Event staff change a rover's battery from below, and this is the piece they take off. Datum: the middle of the pack's underside.

The pack is 43 mm wide and weighs 102 g. A sponge above, 6 mm thick when free and 4 mm in place, presses it down; allow 40 N with the thickest pack. On either side, 26.1 mm from the middle, a pillar of 10 x 8 mm ends 1 mm below the pack's underside (the 8 mm lies across the pack). Each pillar's end has a 0.8 mm chamfer all round. Each pillar has a pilot hole for a 2.9 x 13 tapping screw, 11.8 mm deep.

The piece must carry the pack, keep it pressed into the sponge, and not shift when the rover is knocked. The floor is 22 mm below the pack, and at least 12 mm must stay free, screw heads included. The pack gets warm on charge. One per rover, 50 a year.

It works as a short beam: 40 N spread over the pack's width, held at two pillars 52.2 mm apart. The middle sees 20 x (26.1 - 10.75) = 307 N mm. A bar 16 mm wide and 4 thick takes that at 307 / (16 x 4² / 6) = 7 MPa, low enough for a plastic that stays loaded for months. With 2.4 mm screw heads it leaves 15.6 mm to the floor.

I print it in PETG, because of the warm pack, and flat, so that it bends along its layers.

The pillars end in seats 1 mm deep, with 0.2 mm of air all round. The pillars' chamfers leave only 0.2 mm of straight side in the seats, too little to count on for sideways knocks. So the screws must hold sideways as well as pull: they clamp the strap, and should it slip, their shanks stop it after 0.25 mm. A knock of 20 times the pack's weight is 20 N, or 10 N a screw, which is little for 2.9 mm steel. The free sponge lets the pack hang 2 mm low, so push the strap up by 1 mm until the seats meet the pillars; then they place it while the first screw goes in. The holes are 3.4 mm. Above them the screws still find 10 mm of pillar. The strap is 64.2 mm long, with 3 mm corners and a chamfered lower edge for the fingers.

The part in build123d (millimetres):

```python
"""Battery strap. Screwed across the cradle's pillars, it carries the pack on z = 0 and presses it into the cushion"""

from build123d import *

DOWN = (Align.CENTER, Align.CENTER, Align.MAX)
M3_CLEAR = 3.4
EDGE = 0.4
RUN_GAP = 0.2
CELL_W = 43
CRADLE_WALL = 2
CELL_ROOM = 0.6
PILLAR_L, PILLAR_W = 10, 8
PILLAR_Y = CELL_W / 2 + CELL_ROOM + PILLAR_W / 2
KEEPER_W, KEEPER_T, KEEPER_SEAT = 16, 4, 1  # the strap under the pack, with a seat for each pillar


def rim_edges(part, end):
    """The outer edges of the part's lowest (0) or highest (-1) face."""
    return part.faces().sort_by(Axis.Z)[end].outer_wire().edges()


with BuildPart() as strap:
    with BuildSketch():
        RectangleRounded(KEEPER_W, 2 * PILLAR_Y + PILLAR_W + 2 * CRADLE_WALL, 3)
    extrude(amount=-KEEPER_T)
    chamfer(rim_edges(strap, 0), EDGE)
    with GridLocations(0, 2 * PILLAR_Y, 1, 2):
        Box(PILLAR_L + 2 * RUN_GAP, PILLAR_W + 2 * RUN_GAP, KEEPER_SEAT, align=DOWN, mode=Mode.SUBTRACT)
        Hole(M3_CLEAR / 2)

result = strap.part
```
